Design the driven half of a right-hand mecanum wheel, 65 mm in diameter. The wheel's centre is the datum and z points away from the robot.

Drive: a hexagon, 6.6 mm across flats, enters from the robot's side and stops at z 2. An M3 pan-head screw (head 5.6 mm) from outside pulls the wheel against it. Stall torque is 0.93 N·m.

Outer half: it meets this one at z 0 and needs centring in its bore, 28.7 mm across at z 0 and 29.3 at z 12.5. Its three screw bosses, 4.6 mm across, reach z −0.6 at radius 17.3, angles 20°, 140° and 260°. The screws are 2.2 x 9.5 mm with 4.2 mm heads, and their heads seat at z −2.

Rollers: nine at 40° steps, up to 12 mm thick, the first centred at x 26.5 with its pin along (0, 1, 1). The 2 mm pins are pressed in through this half, which must grip their knurled ends (2.23 mm over the crests, 4.5 long). Roller seats lie 13.55 mm from the roller's middle.

Keep within radius 32 and z −16. 4,000 a year.

The hexagon sets the material's task. Over about 9 mm of contact, stall torque presses the socket with some 14 MPa at its peak, which ABS bears, so no metal insert is needed. The socket is 6.7 mm across flats and 10 mm deep, with a 2 mm web between its floor and the screw's seat.

A hub 28.5 mm across reaches into the outer half and centres it. Solid, it would sink as it cooled, so eight windows turn it into spokes that widen towards the rim. The long walls have at least 0.6° of draft for the mould.

Nine swept lobes hold the pins. Their holes slant, so they are drilled through in a jig after moulding, at 2.05 mm. The knurl's crests then bite 0.18 mm on the diameter. A moulded funnel behind each hole guides the pin in. Pockets 4.8 mm wide take the screw heads, and shallow counterbores locate the three bosses.

The model, in CadQuery:

```python
"""Inner half right."""

import math
import cadquery as cq

WHEEL_D = 65
WHEEL_W = 30.5
M2_CLEAR, M3_CLEAR = 2.4, 3.4
LEAD_IN = 0.3
POINT = 31  # slope of a 118 degree drill's lips
ROLLERS = 9
ROLLER_ANGLE = 45
ROLLER_D = 12
CORE_L = 26.4
ROLLER_PLAY = 0.7  # along the pin, with the core dry; it swells in room air
PIN_D, PIN_L = 2, 36.7
PIN_HOLE, PIN_HOLE_DEPTH = 2.05, 4  # blind in the outer lobes; through the inner ones, where the pins' ends lie sunk
FUNNEL_SLOPE, FUNNEL_L = 48, 3  # leads the pin into the inner lobe, and is just open enough for the mould to leave it
LOBE_W, LOBE_L, LOBE_SWEEP = 8.8, 10, -14  # a rounded finger: its width, the length between its ends' centres, its lean from +x
LOBE_TIP_R, LOBE_ANGLE = 27.2, 24  # centre of its tip, from its roller
LOBE_UNDER_Z = 6.8
LOBE_FACE_ROUND, LOBE_UNDER_ROUND, LOBE_BLEND = 3.4, 2.2, 1.4
POCKET_W, POCKET_BACK = 3.4, 2.8  # cores the lobe out from behind, and its end's centre lies this far short of its tip's centre
SCOOP_R, SCOOP_FLARE, SCOOP_L = 5.1, 11, 12  # room for the roller, from its seat
RECESS_R, CROWN_R, CROWN_ROUND, RING_H = 18, 20, 2, 0.2  # the ring stands this much proud of the lobes
RIM_R, RIM_Z, RIM_ROUND = 23.5, 12.5, 2.5  # where the ring falls away between the lobes
HUB_FACE_Z = 12.5
BORE_R, BORE_MOUTH_R = 14.35, 14.65
DRUM_R = 16.8
FLANGE_UNDER_Z, RELIEF_R, RELIEF_MOUTH_R = 11.8, 21.5, 26.5
HUB_R, HUB_FACE_R = 14.25, 14
HUB_WEB = 2
SPOKES, WINDOW_ANGLE = 8, 28  # the spokes widen toward the rim
WINDOW_R, WINDOW_INNER_R, WINDOW_ROUND, WINDOW_INNER_ROUND = 12.7, 5.8, 0.5, 1.5
CENTRE_HOLE = 7.6
SOCKET_AF, SOCKET_LEAD_D, SOCKET_FLOOR_Z, SOCKET_MOUTH_Z = 6.7, 8.4, 2, -8  # hexagon for the coupling
TIES, TIE_R, TIE_ANGLE = 3, 17.3, 20  # screws that join the halves
TIE_BOSS = 4.6
TIE_POCKET = 4.8
TIE_WALL = 1.3
TIE_KEY = 0.6
DRAFT, BORE_DRAFT = 1, 0.6  # degrees
ROOT_ROUND = 1  # inside corners
SLIP = 0.1  # play of pieces that are pushed together by hand
ROLLER_R = (WHEEL_D - ROLLER_D) / 2
SEAT = (CORE_L + ROLLER_PLAY) / 2
PIN_HOLE_END = SEAT + PIN_HOLE_DEPTH
LOBE_FACE_Z = WHEEL_W / 2 - RING_H


def polar(radius, degrees):
    return radius * math.cos(math.radians(degrees)), radius * math.sin(math.radians(degrees))


def lean(height, degrees=DRAFT):
    """How far a drafted wall moves over its height."""
    return height * math.tan(math.radians(degrees))


PIN_Z = PIN_HOLE_END + lean((PIN_HOLE - PIN_D) / 2 + LEAD_IN, POINT) - PIN_L  # the pin stops on the drill's cone
TIES_AT = [polar(TIE_R, TIE_ANGLE + k * 360 / TIES) for k in range(TIES)]


def cone(bottom_r, top_r, height, z=0):
    """A cone round the z axis that stands at height z."""
    return cq.Solid.makeCone(bottom_r, top_r, height, cq.Vector(0, 0, z))


def drafted_slot(plane, length, width, depth, degrees=DRAFT):
    """A slot that goes down from its workplane and widens. length: between its ends' centres."""
    mouth = width + 2 * lean(depth, degrees)
    return (
        plane.slot2D(length + width, width)
        .workplane(offset=-depth)
        .slot2D(length + mouth, mouth)
        .loft()
        .val()
    )


def roller_place(k, hand=1):
    """Roller k in its wheel: z runs along the pin, towards the outer face. hand: 1 right, -1 left."""
    turn = cq.Location((0, 0, 0), (0, 0, 1), hand * k * 360 / ROLLERS)
    return turn * cq.Location((ROLLER_R, 0, 0), (1, 0, 0), -hand * ROLLER_ANGLE)


def at_rollers(shape):
    """A copy of the shape at every roller."""
    places = [roller_place(k) for k in range(ROLLERS)]
    return cq.Workplane().pushPoints(places).eachpoint(lambda place: shape.moved(place))


def along_lobe(back, z):
    """A workplane on the first lobe's centre line, this far behind its tip's centre, with x along the lobe."""
    tip = cq.Vector(*polar(LOBE_TIP_R, LOBE_ANGLE), z)
    along = cq.Vector(*polar(1, LOBE_SWEEP), 0)
    return cq.Workplane(cq.Plane(tip - along * back, along, cq.Vector(0, 0, 1)))


def lobe_star():
    """The ring of a right-hand wheel with its recess, and the nine swept lobes that are blended into it."""
    lobe = (
        along_lobe(LOBE_L / 2, LOBE_UNDER_Z)
        .slot2D(LOBE_L + LOBE_W, LOBE_W)
        .extrude(LOBE_FACE_Z - LOBE_UNDER_Z)
        .faces(">Z").edges().fillet(LOBE_FACE_ROUND)
        .val()
    )
    lobes = cq.Workplane().polarArray(0, 0, 360, ROLLERS).eachpoint(lambda place: lobe.moved(place))
    profile = (
        cq.Sketch()
        .polygon([(0, LOBE_UNDER_Z), (RIM_R, LOBE_UNDER_Z), (RIM_R, RIM_Z), (CROWN_R, WHEEL_W / 2), (RECESS_R, WHEEL_W / 2),
                  (BORE_MOUTH_R, HUB_FACE_Z), (0, HUB_FACE_Z), (0, LOBE_UNDER_Z)])
        .vertices(">Y").fillet(CROWN_ROUND)
        .reset()
        .vertices(cq.selectors.NearestToPointSelector((RIM_R, RIM_Z, 0))).fillet(RIM_ROUND)
        .reset()
    )
    ring = cq.Workplane("YZ").placeSketch(profile).revolve(360, (0, 0, 0), (0, 1, 0))
    bodies = ring.val(), cq.Compound.makeCompound(lobes.vals())

    def is_joint(edge):
        """Whether the edge lies where a lobe meets the ring, above their common underside."""
        middle = cq.Vertex.makeVertex(*edge.positionAt(0.5).toTuple())
        return middle.Z > LOBE_UNDER_Z + 1 and all(middle.distance(body) < 1e-3 for body in bodies)

    return (
        ring.union(lobes)
        .edges().filter(is_joint).fillet(LOBE_BLEND)
        .faces("<Z").edges().fillet(LOBE_UNDER_ROUND)
    )


def roller_scoops():
    """Room round each roller's end, flat at its seat, and open on the side of the wheel's middle so that the mould can leave it."""
    mouth_r = SCOOP_R + lean(SCOOP_L, SCOOP_FLARE)
    round_side = (
        cq.Workplane("XZ")
        .polyline([(0, SEAT - SCOOP_L), (mouth_r, SEAT - SCOOP_L), (SCOOP_R, SEAT), (0, SEAT)])
        .close()
        .revolve(180, (0, 0, 0), (0, -1, 0))
    )
    open_side = (
        cq.Workplane("XZ")
        .polyline([(-mouth_r, SEAT - SCOOP_L), (mouth_r, SEAT - SCOOP_L), (SCOOP_R, SEAT), (-SCOOP_R, SEAT)])
        .close()
        .extrude(-ROLLER_D)
    )
    return at_rollers(round_side.union(open_side).val())


def pin_funnels():
    """A hollow cone in the back of each inner lobe, where its pin goes in."""
    apex = PIN_Z + PIN_HOLE / 2 / lean(1, FUNNEL_SLOPE)
    return at_rollers(cone(lean(FUNNEL_L, FUNNEL_SLOPE), 0, FUNNEL_L, apex - FUNNEL_L))


def wheel_flange():
    """What both halves share: lobes with their seats and pockets, the ring, its recess and half the drum."""
    pocket = drafted_slot(along_lobe((LOBE_L + POCKET_BACK) / 2, FLANGE_UNDER_Z), LOBE_L - POCKET_BACK, POCKET_W, FLANGE_UNDER_Z)
    relief = (  # leaves the drum, and an even wall under the face
        cq.Sketch()
        .polygon([(DRUM_R, 0), (RELIEF_MOUTH_R, 0), (RELIEF_MOUTH_R, LOBE_UNDER_Z), (RELIEF_R, FLANGE_UNDER_Z),
                  (DRUM_R + lean(FLANGE_UNDER_Z), FLANGE_UNDER_Z), (DRUM_R, 0)])
        .vertices(">Y").fillet(ROOT_ROUND)
        .reset()
    )
    return (
        lobe_star()
        .cut(roller_scoops())
        .cut(cq.Workplane().polarArray(0, 0, 360, ROLLERS).eachpoint(lambda place: pocket.moved(place)))
        .union(cq.Workplane().circle(CROWN_R).extrude(FLANGE_UNDER_Z))
        .cut(cq.Workplane("XZ").placeSketch(relief).revolve(360, (0, 0, 0), (0, 1, 0)))
    )


def hub_windows():
    half_window = WINDOW_ANGLE / 2
    depth = HUB_FACE_Z + HUB_WEB
    outline = (
        cq.Workplane(origin=(0, 0, HUB_FACE_Z))
        .moveTo(*polar(WINDOW_INNER_R, -half_window))
        .lineTo(*polar(WINDOW_R, -half_window))
        .threePointArc((WINDOW_R, 0), polar(WINDOW_R, half_window))
        .lineTo(*polar(WINDOW_INNER_R, half_window))
        .threePointArc((WINDOW_INNER_R, 0), polar(WINDOW_INNER_R, -half_window))
        .close()
    )
    face = cq.Face.makeFromWires(outline.val())
    for corners, radius in (("<X", WINDOW_INNER_ROUND), (">X", WINDOW_ROUND)):
        face = face.fillet2D(radius, cq.Workplane(obj=face).vertices(corners).vals())
    top = face.outerWire()
    bottom = top.offset2D(-lean(depth, BORE_DRAFT))[0].translate(cq.Vector(0, 0, -depth))
    window = cq.Solid.makeLoft([top, bottom])
    return cq.Workplane().polarArray(0, 180 / SPOKES, 360, SPOKES).eachpoint(lambda place: window.moved(place))


def inner_hollow():
    """The open side of the inner half: its bore round the socket's boss, the screw pockets and the hexagon."""
    depth = WHEEL_W / 2 - HUB_WEB
    socket_depth = SOCKET_FLOOR_Z - SOCKET_MOUTH_Z
    pocket = drafted_slot(cq.Workplane(origin=(0, 0, -HUB_WEB)), TIE_POCKET, TIE_POCKET, depth, BORE_DRAFT)
    hexagon = (
        cq.Workplane(origin=(0, 0, SOCKET_FLOOR_Z))
        .polygon(6, SOCKET_AF, circumscribed=True)
        .workplane(offset=-socket_depth)
        .polygon(6, SOCKET_AF + 2 * lean(socket_depth, BORE_DRAFT), circumscribed=True)
        .loft()
        .rotate((0, 0, 0), (0, 0, 1), 30)  # corners on the x axis
    )
    return (
        cq.Workplane(obj=cone(BORE_MOUTH_R, BORE_R, HUB_FACE_Z - HUB_WEB, -HUB_FACE_Z))
        .union(
            cq.Workplane()
            .polarArray(TIE_R - TIE_POCKET / 2, TIE_ANGLE, 360, TIES)
            .eachpoint(lambda place: pocket.moved(place))
        )
        .cut(cone(WINDOW_INNER_R - lean(HUB_WEB - SOCKET_MOUTH_Z), WINDOW_INNER_R, -HUB_WEB - SOCKET_MOUTH_Z, SOCKET_MOUTH_Z))
        .union(hexagon)
        .union(cone(SOCKET_LEAD_D / 2, 0, SOCKET_LEAD_D / 2, SOCKET_MOUTH_Z))
    )


def inner_moulding():
    seat_z = SOCKET_FLOOR_Z + HUB_WEB
    wall_r = TIE_POCKET / 2 + TIE_WALL
    wall = cone(wall_r + lean(FLANGE_UNDER_Z), wall_r, FLANGE_UNDER_Z, -FLANGE_UNDER_Z)
    return (
        wheel_flange()
        .rotate((0, 0, 0), (1, 0, 0), 180)
        # walls round the screw pockets
        .union(cq.Workplane().pushPoints(TIES_AT).eachpoint(lambda place: wall.moved(place)))
        # the spoked hub, which centres the outer half
        .union(cone(HUB_R, HUB_FACE_R, HUB_FACE_Z))
        .faces(">Z").edges().fillet(LEAD_IN)
        .cut(inner_hollow())
        .cut(hub_windows())
        .cut(pin_funnels())
        .cut(cone(CENTRE_HOLE / 2 - lean(HUB_FACE_Z - seat_z), CENTRE_HOLE / 2, HUB_FACE_Z - seat_z, seat_z))
        .copyWorkplane(cq.Workplane(origin=(0, 0, seat_z)))
        .pushPoints([(0, 0)])
        .hole(M3_CLEAR, HUB_WEB)
        .copyWorkplane(cq.Workplane())
        .pushPoints(TIES_AT)
        .cboreHole(M2_CLEAR, TIE_BOSS + 2 * SLIP, TIE_KEY, HUB_WEB)
    )


def make_inner_half_right():
    # the pins pass here, and their knurls grip
    pin_hole = cq.Workplane(origin=(0, 0, -SEAT)).circle(PIN_HOLE / 2).extrude(-2 * PIN_HOLE_DEPTH)
    return inner_moulding().cut(at_rollers(pin_hole.val()))


result = make_inner_half_right()
```
